- Job: the pivot barrel of a rocking wheel arm on a pallet robot. It joins two arm plates and turns on a fixed 30 mm pin.
- Datum: pin axis, and the inner face of the inboard frame plate. The outboard frame plate's face is 105 mm away.
- Two flanged bronze bushes carry it, one at each end: body 36 mm diameter and 25 mm long, flange 46 x 2.5 mm.
- Two steel arm plates, each 15 mm thick, lie at 44.5 to 59.5 mm and at 82 to 97 mm. Their holes are cut to suit.
- Load: 6.5 kN on the pivot. The arms pass 730 Nm to each other through this part.
- Motion: 2.5 degrees each way, slow.
- Room: 80 mm diameter round the axis, but only 64 mm over the first 33 mm from the inboard plate, where a frame beam passes underneath.
- 200 a year, indoors.

The two arms pull in opposite senses, so this is a torsion tube as well as a bearing housing. It also has to be welded to both plates, so I choose S355, turned from bar.

Length comes first. The plates are 105 mm apart and the two flanges take 5 mm. At 99 mm long the tube leaves 0.5 mm of play at each end.

The bore is 36 mm for the bushes. With 55 mm outside, the wall is 9.5 mm, and 730 Nm gives a shear stress of 730 000 x 27.5 / 733 000 = 27 MPa. Strength alone would allow a thinner wall, but weld shrinkage would pull a thin one out of round just where the outer bush sits. For the same reason the bore is reamed right through in one pass after welding, which puts both bushes on one line.

Chamfers of 1 mm at the bore lead the bushes in.

The model, in CadQuery:

```python
"""Pivot tube, with the pin axis along z; z = 0 is its inboard end, 3 mm outboard of the inboard frame plate's face."""

import cadquery as cq

WEB_T = 6
WEB_X = 277
PIVOT_LUG_X = 388
PIVOT_BUSH_D = 36
PIVOT_TUBE_D = 55

PIVOT_SPAN = PIVOT_LUG_X - WEB_X - WEB_T

result = (
    cq.Workplane("XY")
    .circle(PIVOT_TUBE_D / 2)
    .circle(PIVOT_BUSH_D / 2)
    .extrude(PIVOT_SPAN - 6)
    .edges("%CIRCLE")
    .chamfer(1)
)
```
